Behind each lamp of a floating pool robot sits a bare LED board in a vented, damp space. Design the cover that keeps splashes off the board and its solder joints.

Measured back from the step on the lamp body where the cover's mouth sits:

- lamp body: round, 14.2 mm across at the step, tapering to 9.2 mm at 5.6 mm;
- board: a disc 14 mm across, from 5.6 to 6.6 mm;
- solder joints: up to 2 mm behind the board;
- lead: 3.6 mm across, leaving straight back, 4.6 mm off the centre;
- free space: 20 mm across, but its roof lies only 8.6 mm above the lamp's axis;
- way in: the lamp is pushed in from the front with its cover on, through a drop-shaped hole 16.2 mm across its round part.

It has to go on by hand, stay on without adhesive and come off for repair. Temperatures reach 70 °C under the sunlit deck. Needed: 40,000 a year.

Staying on without adhesive means an elastic part that is smaller than what it covers. Silicone keeps its stretch at 70 °C, and a simple cup is quickly compression moulded.

The bore is 13.3 mm. It stretches 7 % over the lamp body at the mouth and 5 % over the board's edge, so it grips at two places, and the taper between them lets it settle. A wall of about 1 mm is soft enough to pull on with the fingers; outside it measures 15.4 mm, and 14.2 + 2 × 1.0 = 16.2 mm once it is stretched over the lamp body. That just fills the 16.2 mm hole, so the soft wall rubs on the way in, which pushes the mouth against its step. Under the roof 0.5 mm stays free.

The cup is 8.8 mm deep inside. The board's back lies at 6.6 mm, which leaves 2.2 mm for the solder joints. The end is 1.2 mm thick, with a 3.4 mm hole 4.6 mm off centre that closes on the 3.6 mm lead. A 0.5 mm chamfer breaks the outer edge at that end.

The model, in CadQuery:

```python
"""Lamp boot. Stretched over the lamp board and its lead, it keeps splashes off them. Its mouth is z = 0."""

import cadquery as cq

BOOT_D = 15.4
BOOT_BORE = 13.3
BOOT_L = 10
BOOT_END = 1.2
BOOT_LEAD = (0, -4.6)
LEAD_D = 3.6

boot = (
    cq.Workplane("XY")
    .circle(BOOT_D / 2)
    .extrude(-BOOT_L)
    .faces("<Z")
    .edges()
    .chamfer(0.5)
    .faces(">Z")
    .workplane(origin=(0, 0, 0))
    .hole(BOOT_BORE, BOOT_L - BOOT_END)
    .pushPoints([BOOT_LEAD])
    .hole(LEAD_D - 0.2)
)

result = boot
```
